- Staple magazine of an air stapler; it also carries the jaw's hinge. x runs back from the driver's axis, z up from the nose end, y to the right.
- Nose: flat face at x 2.5; M4 screws enter at y ±10, z 38. The body sits on top at z 41.5, back to x 12.5.
- Strut: M4 at x 133, z 30, on a face at y 15.
- Hinge block below: face at z 14.5, M4 at x 153 and 173; up to 100 N.
- Staples: 12.8 mm wide, hanging from z 32.6 to 16.6, on an 11.5 mm rail standing at z 20.5 (M3 at x 30 and 130). 105 mm strips go in from the left, front end first and slightly tilted.
- Lid: 1 mm sheet, 22 mm wide at z 33 to 34, left flange down to z 21; slides back.
- From the right: M3 stop screw at x 147.5, z 33.5; M6 ball catch at x 179, z 27.5.
- 1,500 a year.

Most of these features run the full length, so I use an extrusion in 6063-T6, sawn to 188.5 mm, milled and anodised. The section is open at the top, with no closed hollow, which keeps the die simple.

The staple channel is 14 mm wide. A rib in its floor, 10 mm wide and 6 mm thick with the floor, carries the rail and gives thread to the rail's and hinge block's screws. The staple legs hang in the 2 mm gaps beside it. The right wall is 8 mm thick, because strut screw, stop screw and catch all thread into it. Grooves 1.4 mm wide guide the lid and its flange.

At the front the full section stays for 10 mm, and above the lid for 12 mm, as two lugs for the nose screws. Behind them the left side is milled down to z 27, and the right lip above the lid is cut back to y 7, so that a strip can drop onto the rail. An 8 mm window on the left shows the catch.

The model, in FreeCAD:

```python
"""Magazine. x and y are the brief's; z is 35 more, as the nose end lies at z 35 here."""

import FreeCAD as App
import Part
from FreeCAD import Vector

UP = Vector(0, 0, 1)
BACK = Vector(1, 0, 0)
NEAR = Vector(0, -1, 0)
SIDES = (-1, 1)
PITCH = {3: 0.5, 4: 0.7, 5: 0.8, 6: 1}
MAG_Z = 49.5
LUG_Z = 76.5
STRUT_X = 133
STRUT_Z = 65
HALF = 15
PLATE_BACK = 2.5
NOSE_Y = 10
LOWER_Z = 73
PIVOT_X = 163
BLOCK_SCREWS = (-10, 10)
MAG_END, MAG_LUG, MAG_TOP, WALL_TOP, RIB_Z, MAG_NEAR = 191, 14.5, 74.5, 62, 55.5, -14
LID_Z = 68
LID_T = 1
LID_Y = 11
LID_FAR = 11
LID_LOW = 56
SHOULDER_X = 30
LOCK_X = 179
LOCK_Z = 62.5
OPEN = 116
LID_CATCH = dict(d=6, length=25, ball=3.5, stroke=1, socket=3)  # a ball plunger, long series
LOCK_D = LID_CATCH["d"]
MAG_NOTCH, MAG_NOTCH_Z, LOCK_WINDOW = [(175, -2), (185.5, -2), (185.5, 9.3), (175, 9.3)], 68.5, 8
RAIL_SCREWS = (30, 130)


def tapped(at, along, m, depth):
    """What drill and tap take away."""
    d = round(m - PITCH[m], 1)
    drill_depth = depth + 3 * PITCH[m]
    thread = Part.makeCylinder(m / 2, depth + 0.01, at - along * 0.01, along)
    drill = Part.makeCylinder(d / 2, drill_depth, at, along)
    tip = Part.makeCone(d / 2, 0, 0.3 * d, at + along * drill_depth, along)
    return thread.multiFuse([drill, tip])


def prism(points, along):
    """The closed outline through the points, extruded."""
    return Part.Face(Part.makePolygon(points + points[:1])).extrude(along)


def rounded(shape, radius, *middles):
    """The shape with the edges that have these midpoints filleted."""
    edges = [min(shape.Edges, key=lambda e: e.CenterOfMass.distanceToPoint(p)) for p in middles]
    return shape.makeFillet(radius, edges)


FLOOR_Z, GROOVE_LOW, GROOVE_TOP, MOUTH = MAG_Z + 1.7, LID_Z - 0.2, LID_Z + LID_T + 0.2, 5.5
STAPLE_WAY = 7  # half the channel; behind the lugs the far lip is cut back to it, so that a strip drops onto the rail
MAG_SECTION = [(MAG_NEAR, MAG_Z), (HALF, MAG_Z), (HALF, LUG_Z), (MOUTH, LUG_Z), (MOUTH, GROOVE_TOP), (LID_FAR + 0.3, GROOVE_TOP), (LID_FAR + 0.3, GROOVE_LOW),
               (STAPLE_WAY, GROOVE_LOW), (STAPLE_WAY, FLOOR_Z), (5, FLOOR_Z), (5, RIB_Z), (-5, RIB_Z), (-5, FLOOR_Z), (-STAPLE_WAY, FLOOR_Z), (-STAPLE_WAY, 58.5),
               (LID_T + 0.2 - LID_Y, 58.5), (LID_T + 0.2 - LID_Y, LID_LOW - 0.2), (-LID_Y - 0.2, LID_LOW - 0.2), (-LID_Y - 0.2, GROOVE_TOP), (-MOUTH, GROOVE_TOP), (-MOUTH, LUG_Z),
               (-HALF, LUG_Z), (-HALF, GROOVE_TOP), (MAG_NEAR, GROOVE_TOP)]  # the whole outline, outside and inside
MAG_LIP = [(MAG_LUG, -2), (MAG_END + 10, -2), (MAG_END + 10, STAPLE_WAY), (MAG_LUG, STAPLE_WAY)]
MAG_OPENING = [(MAG_LUG, 80), (MAG_LUG, GROOVE_TOP), (MAG_LUG - 2, GROOVE_TOP - 1.5), (MAG_LUG - 2, WALL_TOP), (MAG_END + 10, WALL_TOP), (MAG_END + 10, 80)]  # staples are laid in here
STOP_AT = Vector(SHOULDER_X + OPEN + 1.5, HALF, LID_Z + LID_T / 2)
MAG_HOLES = [*[tapped(Vector(PLATE_BACK, s * NOSE_Y, LOWER_Z), BACK, 4, 9) for s in SIDES],
             *[tapped(Vector(PIVOT_X + x, 0, MAG_Z), UP, 4, 7.5) for x in BLOCK_SCREWS], *[tapped(Vector(x, 0, MAG_Z), UP, 3, 7) for x in RAIL_SCREWS],
             tapped(Vector(STRUT_X, HALF, STRUT_Z), NEAR, 4, 9.5), tapped(STOP_AT, NEAR, 3, 9),
             tapped(Vector(LOCK_X, HALF, LOCK_Z), NEAR, LOCK_D, 10)]

opening = prism([Vector(x, 0, z) for x, z in MAG_OPENING], NEAR * 20)
opening = rounded(opening, 3, Vector(MAG_LUG - 2, -10, GROOVE_TOP - 1.5))
opening = rounded(opening, 4, Vector(MAG_LUG - 2, -10, WALL_TOP))

far_top = Part.makeBox(MAG_END - MAG_LUG, HALF, LUG_Z - MAG_TOP, Vector(MAG_LUG, 0, MAG_TOP))

lip = prism([Vector(x, y, GROOVE_TOP) for x, y in MAG_LIP], UP * (LUG_Z - GROOVE_TOP))
lip = rounded(lip, 3, Vector(MAG_LUG, STAPLE_WAY, (GROOVE_TOP + LUG_Z) / 2))

notch = prism([Vector(x, y, MAG_NOTCH_Z) for x, y in MAG_NOTCH], UP * (80 - MAG_NOTCH_Z))
notch = rounded(notch, 3, *[Vector(x, y, (MAG_NOTCH_Z + 80) / 2) for x, y in MAG_NOTCH[2:]])

window = Part.makeCylinder(LOCK_WINDOW / 2, 5, Vector(LOCK_X, -LID_Y, LOCK_Z), NEAR)  # shows the lock

magazine = prism([Vector(PLATE_BACK, y, z) for y, z in MAG_SECTION], BACK * (MAG_END - PLATE_BACK))
for tool in [opening, far_top, lip, notch, window, *MAG_HOLES]:
    magazine = magazine.cut(tool)

result = magazine.removeSplitter()
Part.show(result)
```
